Two of these plates, side by side, push the plunger of a hand crimping tool.
- Pin centres: 26 mm apart.
- At one end the link turns on a pin's 5 mm shank. At the other, the 4 mm tail of a second pin is riveted fast in it.
- Between the two links lie a plunger tongue and a rocker, each 5 mm thick, with 0.1 mm of play each side.
- The links and the pins' heads, which stand 1.2 mm proud, move in a trough 11 mm wide. Its floor is 4.7 mm below the lower pin's centre.
- Load: 3.3 kN of compression for the pair, repeated up to 50 times a day at about half that.
- Oiled, in damp air.
- 60,000 a year.

Each link takes half of 3.3 kN, or 1.65 kN. A flat plate does this, blanked and pierced from 1.5 mm C45 strip, hardened to 45 HRC and blackened.

The thickness follows from the trough: two links, the 5 mm tongue, the play and a 1.2 mm head each side make 10.6 mm of the 11 mm. Pressure on the 4 mm tail is 1,650 / (4 × 1.5) = 275 MPa, which is why the steel is hardened. As a pin-ended column the plate buckles at about 7.8 kN.

The ends are rounded to 4.5 mm radius, which clears the trough's floor by 0.2 mm and leaves 1.95 mm of steel beside the larger hole. The holes differ: 5.1 mm runs free on the shank, 4.1 mm takes the riveted tail. One plate serves both sides, turned end for end.

The part in CadQuery (millimetres):

```python
"""Link. One eye runs on a pin's shank; in the other, the second pin's tail is set."""

import cadquery as cq

RIVET_TAIL_HOLE = 4.1
LINK_L = 26
LINK_T = 1.5
EYE_R = 4.5
LINK_PIN_HOLE = 5.1
LINK_EYES = {-1: LINK_PIN_HOLE, 1: RIVET_TAIL_HOLE}  # by end

link = cq.Workplane("XY").slot2D(LINK_L + 2 * EYE_R, 2 * EYE_R).extrude(LINK_T / 2, both=True)
for side, d in LINK_EYES.items():
    eye = cq.Workplane("XY").center(side * LINK_L / 2, 0).circle(d / 2).extrude(LINK_T, both=True)
    link = link.cut(eye)

result = link
```
